- Keeps two linear ball bushes apart inside one carriage bore, 1,600 a year.
- The bore is 32 mm in diameter. Circlips near its ends leave 91.2 mm between them, and each bush is 42 mm long, so 7.2 mm is free in the middle.
- A 20 mm shaft runs through and must never touch the sleeve.
- The bushes' end seals lie about 1 mm deep in a 27.2 mm recess; nothing may press on those.
- Load: only the axial drag of the bushes, a few newtons, reversing with every stroke.
- It is pushed in by hand from one end, after the first bush.

Without something between them, the bushes would creep together and the carriage would lose the spread that keeps it square. A plain ring is enough, turned from 6061 bar and tumbled.

It is 7.0 mm long. That leaves 0.2 mm of play, so the circlips always go in, whatever the bush lengths do within tolerance. The outside is 31.8 mm, again 0.2 mm under the bore, and a 0.5 mm chamfer at both outer edges helps it start by hand without cocking.

The wall is 2.4 mm, which makes the bore 27.0 mm. The ring then bears on the bushes' steel shells and stays off their seals, and the 20 mm shaft passes with 3.5 mm all round. The load is trivial, so strength decides nothing here.

CAD program (CadQuery, mm):

```python
"""X bush sleeve."""

import cadquery as cq

LEAD_IN = 0.5  # chamfer at both outer edges
OVERRUN = 4  # from a limit switch to the hard stop; from the rapid speed an axis stops in 2.8 mm at 200 mm/s2
X_TRAVEL = 300 + 2 * OVERRUN  # from stop to stop
X_SPAN = 408
CARRIAGE_L = X_SPAN - X_TRAVEL
X_BUSH_D = 32
X_BUSH_L = 42
X_CLIP_T = 1.2
CLIP_LAND, CLIP_PLAY = 3.1, 0.1
SLEEVE_PLAY, SLEEVE_WALL = 0.2, 2.4  # play in the bore, and between the bushes
X_SLEEVE_L = CARRIAGE_L - 2 * (CLIP_LAND + X_CLIP_T + CLIP_PLAY + X_BUSH_L) - SLEEVE_PLAY

outer = (X_BUSH_D - SLEEVE_PLAY) / 2
result = (
    cq.Workplane("XY")
    .circle(outer)
    .extrude(X_SLEEVE_L)
    .edges("%CIRCLE")
    .chamfer(LEAD_IN)
    .faces(">Z")
    .workplane()
    .hole(2 * (outer - SLEEVE_WALL))
)
```
